Two small casters set how hard a floor scrubber's squeegee blades bend. An arm must hold each one behind the squeegee's cast carrier. Datum: midway between two M6 bolts, 30 mm apart, that stand up through the carrier's flat top.

- The top is 60 mm above the floor. The carrier's rear face is 22 mm behind the datum, parallel to the line of the bolts.
- The caster has a 48 mm wheel, 16 mm wide, with 25 mm of trail, and must swivel all round.
- Its M8 stem is 40 mm long and starts at a shoulder 63 mm above the floor.
- Staff set the caster's height by hand and lock it with a knob on the stem.
- One caster may carry the squeegee's whole 55 N.
- Always wet with dirty water.
- 3,000 a year; the same arm must fit left and right.

The wheel's far corner swings at about 50 mm round the stem, so the stem must stand well back. At 76 mm behind the bolts it leaves some 4 mm to the casting.

The arm is a Z, laser cut and bent from 3.42 mm stainless 304, which needs no coating in dirty water. Its foot lies on the carrier. A 26 mm step lifts the rest, so that 23 mm of stem are free below it for setting the height.

The stem screws into an M8 thread cut in the sheet. That gives fewer than three turns, which is enough for 55 N, and the knob above jams the thread as a lock nut would.

The foot is 50 mm wide and the arm narrows to 28 mm at its rounded end. With the wheel trailing 25 mm behind the stem, 55 × 101 = 5,560 N mm act at the bolt holes on a net 72 mm³, or 77 MPa. The shape is symmetrical, so one part serves both sides.

CAD program (OpenSCAD, mm):

```openscad
// Caster arm.

$fn = 96;
eps = 0.01;

M6_CLEAR = 6.6;  // clearance hole
ARM_T = 3.42;
ARM_BOLTS = 15;
ARM_RISER = 30;
ARM_HIGH = 26;
ARM_REACH = 76;

ARM_BACK = -12;
ARM_TIP = ARM_REACH + 13;
ARM_W = 50;
TIP_W = 28;
SHOULDER = 50;  // y where the sides start to taper
BACK_R = 4;
TIP_R = 12;

function arc(centre, r, from, to, steps = 24) =
    [for (i = [0:steps])
        let (a = from + (to - from) * i / steps)
        centre + r * [cos(a), sin(a)]];

// The section of the bent sheet, with an inside radius of one thickness.
module folded(t) {
    low = [ARM_RISER - 2 * t, 2 * t];
    high = [ARM_RISER + t, ARM_HIGH - t];
    polygon(concat(
        [[ARM_BACK - eps, 0]],
        arc(low, 2 * t, -90, 0),
        arc(high, t, 180, 90),
        [[ARM_TIP + eps, ARM_HIGH], [ARM_TIP + eps, ARM_HIGH + t]],
        arc(high, 2 * t, 90, 180),
        arc(low, t, 0, -90),
        [[ARM_BACK - eps, t]]
    ));
}

// The arm seen from above: rounded corners, sharp shoulders.
module outline() {
    lean = atan((ARM_W - TIP_W) / 2 / (ARM_TIP - SHOULDER));
    tip_x = TIP_W / 2 - TIP_R / tan((90 + lean) / 2);
    hull() {
        for (k = [1, -1]) {
            translate([k * (ARM_W / 2 - BACK_R), ARM_BACK + BACK_R])
                circle(BACK_R);
            translate([k * tip_x, ARM_TIP - TIP_R])
                circle(TIP_R);
        }
        polygon([
            [-ARM_W / 2, SHOULDER],
            [0, ARM_BACK + BACK_R],
            [ARM_W / 2, SHOULDER]
        ]);
    }
}

module drill(spot, d, length) {
    translate(spot - [0, 0, eps])
        cylinder(d = d, h = length + 2 * eps);
}

difference() {
    intersection() {
        rotate([90, 0, 90])
            linear_extrude(ARM_W + 2 * eps, center = true)
                folded(ARM_T);
        translate([0, 0, -eps])
            linear_extrude(40)
                outline();
    }
    for (k = [1, -1])
        drill([k * ARM_BOLTS, 0, 0], M6_CLEAR, ARM_T);
    drill([0, ARM_REACH, ARM_HIGH], 8, ARM_T);
}
```
